- Left-handed propeller for a small ducted thruster; the vehicle uses as many of each hand, so that their torques cancel.
- Runs in a duct with a 92 mm bore, which ends 25 mm ahead of the shaft's shoulder.
- Shaft: 6 mm, 30 mm long beyond a shoulder. A 2 mm cross pin, 12 long, has its centre 3 mm from the shoulder. An M6 dome nut with 9.5 mm of depth closes the end.
- 0.8 N m at 3,600 rpm, 1.3 N m at peak, in both directions.
- Sea water with sand and weed.
- 150 a year.

Thin twisted blades in sea water, at 150 a year, point to investment casting in 316. Milling each blade from solid would waste most of the bar.

Three blades reach 89 mm, which leaves 1.5 mm to the duct. The pitch is 80 mm. Measured along the shaft, the blades thin from about 4 mm near the hub to 2 mm at the tip, and their edges are about three quarters as thick as their middle. Both faces bulge equally, because the thruster also runs backwards. A 1 mm radius at the root avoids a sharp corner in the casting.

The hub is 20 across and 22 long, so 8 mm of shaft is left for the nut. Its bore is 6.03, reamed after casting, for a cast hole can't hold 0.03 mm of play. A slot 2.4 wide and 4.4 deep in the rear face drops over the cross pin, which carries the torque; the nut only holds the propeller on.

The model, in FreeCAD:

```python
"""Left propeller. z runs along the shaft towards the nut, and the shaft's shoulder is at z = 18."""

import math
import FreeCAD as App
import Part
from FreeCAD import Vector

SIDES = (1, -1)  # the two faces, or the two edges, of a blade
hub_d = 20
hub_z = (18, 40)
prop_seat_d = 6
prop_d, prop_pitch, blade_count, blade_z = 89, 80, 3, 29
blade_root, blade_shoulder, blade_corner_r, blade_root_r = (8, 4), (36, 18), 14, 1
blade_stations = ((7, 4.4), (14, 3.6), (23, 2.8), (34, 2.3), (46, 1.9))  # radius, thickness along the shaft
drive_slot = (2.4, 13, 4.4)


def rod(d, z0, z1):
    return Part.makeCylinder(d / 2, z1 - z0, Vector(0, 0, z0))


def rims(shape, *circles):
    """The circular edges about z that have these diameters and heights."""
    return [e for e in shape.Edges if isinstance(e.Curve, Part.Circle)
            and any(abs(2 * e.Curve.Radius - d) < 1e-3 and (e.Curve.Center - Vector(0, 0, z)).Length < 1e-3 for d, z in circles)]


def blade_outline():
    (x0, y0), (x1, y1) = blade_root, blade_shoulder
    prop_r, tip_r = prop_d / 2, 1

    # shoulder rounding
    slope = math.atan2(y1 - y0, x1 - x0)
    run = blade_corner_r * math.tan(slope / 2)
    corner_x, corner_y = x1 + run, y1 - blade_corner_r
    corner_mid = math.pi / 2 + slope / 2

    # tip rounding, between the straight edge and the outer circle
    tip_y = y1 - tip_r
    tip_x = math.sqrt((prop_r - tip_r) ** 2 - tip_y ** 2)
    tip_end = math.atan2(tip_y, tip_x)
    tip_mid = (math.pi / 2 + tip_end) / 2
    end_x, end_y = prop_r * math.cos(tip_end), prop_r * math.sin(tip_end)

    flanks = []
    for side in SIDES:
        a = Vector(x0, side * y0, 0)
        b = Vector(x1 - run * math.cos(slope), side * (y1 - run * math.sin(slope)), 0)
        bc = Vector(corner_x + blade_corner_r * math.cos(corner_mid),
                    side * (corner_y + blade_corner_r * math.sin(corner_mid)), 0)
        c = Vector(corner_x, side * y1, 0)
        d = Vector(tip_x, side * y1, 0)
        de = Vector(tip_x + tip_r * math.cos(tip_mid), side * (tip_y + tip_r * math.sin(tip_mid)), 0)
        e = Vector(end_x, side * end_y, 0)
        flanks.append([Part.makeLine(a, b), Part.Arc(b, bc, c).toShape(),
                       Part.makeLine(c, d), Part.Arc(d, de, e).toShape()])
    upper, lower = flanks
    root = Part.makeLine(Vector(x0, -y0, 0), Vector(x0, y0, 0))
    tip = Part.Arc(Vector(end_x, end_y, 0), Vector(prop_r, 0, 0), Vector(end_x, -end_y, 0)).toShape()
    return Part.Face(Part.Wire([root] + upper + [tip] + lower[::-1]))


def blade_chord(r, hand):
    """Half the width of the blade's blank at a radius, seen along the shaft, and how far it rises over that."""
    half = 0.55 * r + 4
    return half, hand * half * prop_pitch / (2 * math.pi * r)


hand = -1

sections = []
for r, thick in blade_stations:
    half, rise = blade_chord(r, hand)
    edges = []
    for side in SIDES:
        start = Vector(r, -side * half, blade_z - side * rise + side * thick / 4)
        middle = Vector(r, 0, blade_z + side * thick / 2)
        end = Vector(r, side * half, blade_z + side * rise + side * thick / 4)
        edges.append(Part.Arc(start, middle, end).toShape())
        edges.append(Part.makeLine(end, end - Vector(0, 0, side * thick / 2)))
    sections.append(Part.Wire(edges))
blade = Part.makeLoft(sections, True, False, False, 8)
blade = blade.common(blade_outline().extrude(Vector(0, 0, 2 * hub_z[1])))

blades = [blade.rotated(Vector(0, 0, 0), Vector(0, 0, 1), i * 360 / blade_count) for i in range(blade_count)]
p = rod(hub_d, *hub_z).fuse(blades).removeSplitter()


def on_hub(q):
    return abs(math.hypot(q.x, q.y) - hub_d / 2) < 0.01 and hub_z[0] + 0.5 < q.z < hub_z[1] - 0.5


p = p.makeFillet(blade_root_r, [e for e in p.Edges if all(on_hub(q) for q in e.discretize(3))])
p = p.makeFillet(2, rims(p, (hub_d, hub_z[1])))
p = p.cut(rod(prop_seat_d + 0.03, *hub_z))

slot = Part.makeBox(drive_slot[1], drive_slot[0], 2 * drive_slot[2],
                    Vector(-drive_slot[1] / 2, -drive_slot[0] / 2, hub_z[0] - drive_slot[2]))
slot = slot.makeFillet(0.6, slot.Edges)
p = p.cut(slot)

result = p
Part.show(result)
```
